This is the last rotating piece of a robot wrist, the face that tools bolt to. Distances run back from the tool face.

- Tool side: ISO 9409-1-63-4-M6, with four M6 screws and one 6 mm pin on a 63 mm circle, but tools centre in a 50 mm bore that stays open right through.
- Bearing: inner ring with 70 mm bore, from 20 to 28 mm back, pressed on and clamped endways.
- Shaft seal: runs on 75 mm diameter, from 12 to 18 mm back.
- A fixed ring, 87 mm inside and 110 mm outside, has its front at 12 mm back; do not touch it.
- Drive gear: bolts on at 28 mm back with six M4 screws on a 60 mm circle. It centres in the 50 mm bore and bears on the bearing ring too.
- Load 20 kg; torque up to 65 N m.
- Constant water spray. We need 80 a year.

Spray decides the material: stainless 304 needs no coating, which would spoil the bearing and seal diameters. Everything that matters is round and coaxial, so it is turned, then drilled, reamed and tapped in a jig. The seal's track is plunge-ground last, because turning leaves a fine spiral that can lead water under the lip.

From the back, the journal is 70.02 mm for a 0.02 mm press fit. A step up to 75 mm stops the bearing ring, and the same 75 mm surface carries the seal. The gear clamps the ring from behind. For that the journal is 7.8 mm long, 0.2 mm less than the ring is wide, so the gear presses on the ring alone. With a journal of the full 8 mm the gear lands on the flange's back, and a ring slightly under 8 mm stays loose. The 80 mm rim is 10 mm thick and clears the fixed ring by 2 mm.

The M6 threads are 10 mm deep from the front and the M4 threads 9 mm from the back. With their drill points they use all but about 2 mm of the 27.8 mm length, so they cannot break into each other. The price of 304 is a soft seal track, which will wear sooner than a hardened one.

The part in CadQuery (millimetres):

```python
"""Tool flange. Its axis is z; the tool face lies at z = 100 and the back at z = 72.2."""

import cadquery as cq

PITCH = {4: 0.7, 6: 1}
PRESS = 0.02
LEAD_IN = 0.5
FLANGE_OUT = 100
WRIST_FRONT = 80
J6_BEARING = (70, 86, 8)
J6_GEAR_CIRCLE = 60
TOOL_CIRCLE, TOOL_D, TOOL_BORE = 63, 80, 50  # ISO 9409-1-63-4-M6, opened to a 50 bore for the hollow wrist


def turned(profile):
    """A solid of revolution about z from (radius, z) corners."""
    return cq.Workplane("XZ").polyline(profile).close().revolve(360, (0, 0, 0), (0, 1, 0))


C = LEAD_IN
POINT = 0.3  # height of a 118 degree drill point, in diameters


def tap_drill(d, depth):
    """Diameter and depth of the hole under a thread."""
    pitch = PITCH[d]
    return round(d - pitch + 0.01, 1), depth + 2.5 * pitch


def tapped(d, depth):
    """What a tapped hole removes, down from the origin."""
    r = d / 2
    core, drilled = tap_drill(d, depth)
    return turned([(0, 0), (r, 0), (r, -depth), (core / 2, -depth), (core / 2, -drilled), (0, -drilled - POINT * core)])


def reamed(d, depth):
    """What a reamed hole removes, down from the origin."""
    return turned([(0, 0), (d / 2, 0), (d / 2, -depth), (0, -depth - POINT * d)])


J6_SEAT = WRIST_FRONT - J6_BEARING[2]
FLANGE_BACK = J6_SEAT + 0.2  # the bearing's inner ring stands proud of it, so that the gear clamps the ring

bore_r = TOOL_BORE / 2
seat_r = (J6_BEARING[0] + PRESS) / 2
neck_r = 37.5
tool_r = TOOL_D / 2
TOOL_FLANGE = [
    (bore_r, FLANGE_BACK + C),
    (bore_r + C, FLANGE_BACK),
    (seat_r - C, FLANGE_BACK),
    (seat_r, FLANGE_BACK + C),
    (seat_r, WRIST_FRONT),
    (neck_r - C, WRIST_FRONT),
    (neck_r, WRIST_FRONT + C),
    (neck_r, WRIST_FRONT + 10),
    (tool_r - C, WRIST_FRONT + 10),
    (tool_r, WRIST_FRONT + 10 + C),
    (tool_r, FLANGE_OUT - C),
    (tool_r - C, FLANGE_OUT),
    (bore_r + C, FLANGE_OUT),
    (bore_r, FLANGE_OUT - C),
]

tool_face = cq.Plane(origin=(0, 0, FLANGE_OUT), xDir=(1, 0, 0), normal=(0, 0, 1))
back_face = cq.Plane(origin=(0, 0, FLANGE_BACK), xDir=(1, 0, 0), normal=(0, 0, -1))

tool_screw = tapped(6, 10).val()
gear_screw = tapped(4, 9).val()

TOOL_SCREWS = (
    cq.Workplane(tool_face)
    .polarArray(TOOL_CIRCLE / 2, 45, 360, 4)
    .eachpoint(lambda loc: tool_screw.moved(loc), True)
)
TOOL_DOWEL = reamed(6, 8).translate((0, TOOL_CIRCLE / 2, FLANGE_OUT))
GEAR_SCREWS = (
    cq.Workplane(back_face)
    .polarArray(J6_GEAR_CIRCLE / 2, 0, 360, 6)
    .eachpoint(lambda loc: gear_screw.moved(loc), True)
)

result = turned(TOOL_FLANGE).cut(TOOL_SCREWS).cut(TOOL_DOWEL).cut(GEAR_SCREWS)
```
